We need a lid for the ballast pocket in a pool cleaner's ABS frame. There is one on each side, and the same piece must serve both: 120,000 a year.

Distances are from the frame's mid-plane. The pocket's mouth is 66 x 25.5 mm with 1.2 mm corners, at 15 mm. A ledge 1.3 mm wide runs all round at 10 mm. The lid must finish flush with the mouth.

Inside lies a steel block, 38.1 x 19.05 mm, whose face stands at 12.3 mm. It sits 10 mm off the pocket's centre along its length, toward the lower end. The frame grips the block's edges; the lid only has to stop it creeping out.

It must keep out chlorinated water at 3 m depth, in full sun, and never needs opening.

The lid never opens and the frame is ABS, so I mould it in ABS and weld it ultrasonically. The grade must be UV-stabilised, as plain ABS goes brittle in the sun. A 0.4 mm energy director on the rim melts onto the ledge and seals all round.

The lid is 65.7 x 25.2 mm, which leaves 0.15 mm a side in the mouth, and 5 mm deep, so it sinks flush. The rim is 1.6 mm thick and the face 2 mm. At 3 m the water presses with 0.03 MPa; over the 22 mm inside width that bends the face to about 0.75 x 0.03 x (22/2)² = 2.7 MPa, which is low for ABS.

Two thin ribs inside stand 0.7 mm proud of the face, and reach the block at 12.3 mm once the lid is down. They are only 0.6 mm wide, so they crush if the block is a little thick. They run 58.1 mm, centred on the lid. That covers the block at either end, so the lid can go in either way round.

The model, in FreeCAD:

```python
"""Weight cover. The weight is pressed down onto the two low ribs of the first cover; those of the second are crushed onto it as that is welded.

Z = 0 is the underside of the rim, which comes down on the ledge 10 mm from the frame's mid-plane; +Z points out of the pocket."""

import math

import FreeCAD as App
import Part
from FreeCAD import Vector

DRAFT = 1
FLANK_ANGLE = 30
FRAME_W = 30
WEIGHT_POCKET = (-198.5, 104, 66, 25.5)
LEDGE, COVER_H, COVER_WALL, COVER_FACE, COVER_PLAY = 1.3, 5, 1.6, 2, 0.15
DIRECTOR_W, DIRECTOR_H = 0.6, 0.4  # energy director under the rim, drawn below Z = 0 as moulded; it melts in the weld and lets the lid down flush
WEIGHT_L, WEIGHT_W, WEIGHT_H, WEIGHT_DROP = 38.1, 19.05, 24.6, 10  # sawn from flat bar; it lies toward the pocket's lower end
CRUSH_RIB_T = 1.2
LEDGE_Y = FRAME_W / 2 - COVER_H


def rounded_rectangle(length, width, radius, z):
    """A centred rectangular wire with rounded corners at height z."""
    x, y = length / 2, width / 2
    cx, cy = x - radius, y - radius
    up = Vector(0, 0, 1)
    return Part.Wire([
        Part.makeLine(Vector(x, -cy, z), Vector(x, cy, z)),
        Part.makeCircle(radius, Vector(cx, cy, z), up, 0, 90),
        Part.makeLine(Vector(cx, y, z), Vector(-cx, y, z)),
        Part.makeCircle(radius, Vector(-cx, cy, z), up, 90, 180),
        Part.makeLine(Vector(-x, cy, z), Vector(-x, -cy, z)),
        Part.makeCircle(radius, Vector(-cx, -cy, z), up, 180, 270),
        Part.makeLine(Vector(-cx, -y, z), Vector(cx, -y, z)),
        Part.makeCircle(radius, Vector(cx, -cy, z), up, 270, 360),
    ])


def tapered_block(length, width, radius, z, height, taper):
    """A rounded block from z to z + height that narrows by the taper angle; a negative taper widens it."""
    inset = abs(height) * math.tan(math.radians(taper))
    start = rounded_rectangle(length, width, radius, z)
    end = rounded_rectangle(length - 2 * inset, width - 2 * inset, radius - inset, z + height)
    return Part.makeLoft([start, end], True, True)


def make_cover(pocket):
    """A shallow lid whose rim is welded to the pocket's ledge."""
    length, width = pocket[2] - 2 * COVER_PLAY, pocket[3] - 2 * COVER_PLAY
    cover = tapered_block(length, width, 1.2, COVER_H, -COVER_H, DRAFT)
    top_edges = [e for e in cover.Edges if e.CenterOfMass.z > COVER_H - 0.01]
    cover = cover.makeFillet(0.5, top_edges)
    cover = cover.cut(tapered_block(length - 2 * COVER_WALL, width - 2 * COVER_WALL, 0.8,
                                    0, COVER_H - COVER_FACE, DRAFT))
    # energy director
    outer_l, outer_w = length - LEDGE + DIRECTOR_W, width - LEDGE + DIRECTOR_W
    director = tapered_block(outer_l, outer_w, 1, 0, -DIRECTOR_H, FLANK_ANGLE)
    director = director.cut(tapered_block(outer_l - 2 * DIRECTOR_W, outer_w - 2 * DIRECTOR_W, 1 - DIRECTOR_W,
                                          0, -DIRECTOR_H, -FLANK_ANGLE))
    return cover.fuse(director).removeSplitter()


cover = make_cover(WEIGHT_POCKET)
rib_l, rib_w = WEIGHT_L + 2 * WEIGHT_DROP, CRUSH_RIB_T / 2
ribs = [
    Part.makeBox(rib_l, rib_w, COVER_FACE,
                 Vector(-rib_l / 2, y * WEIGHT_W / 4 - rib_w / 2, WEIGHT_H / 2 - LEDGE_Y))
    for y in (1, -1)
]

result = cover.multiFuse(ribs).removeSplitter()
Part.show(result)
```
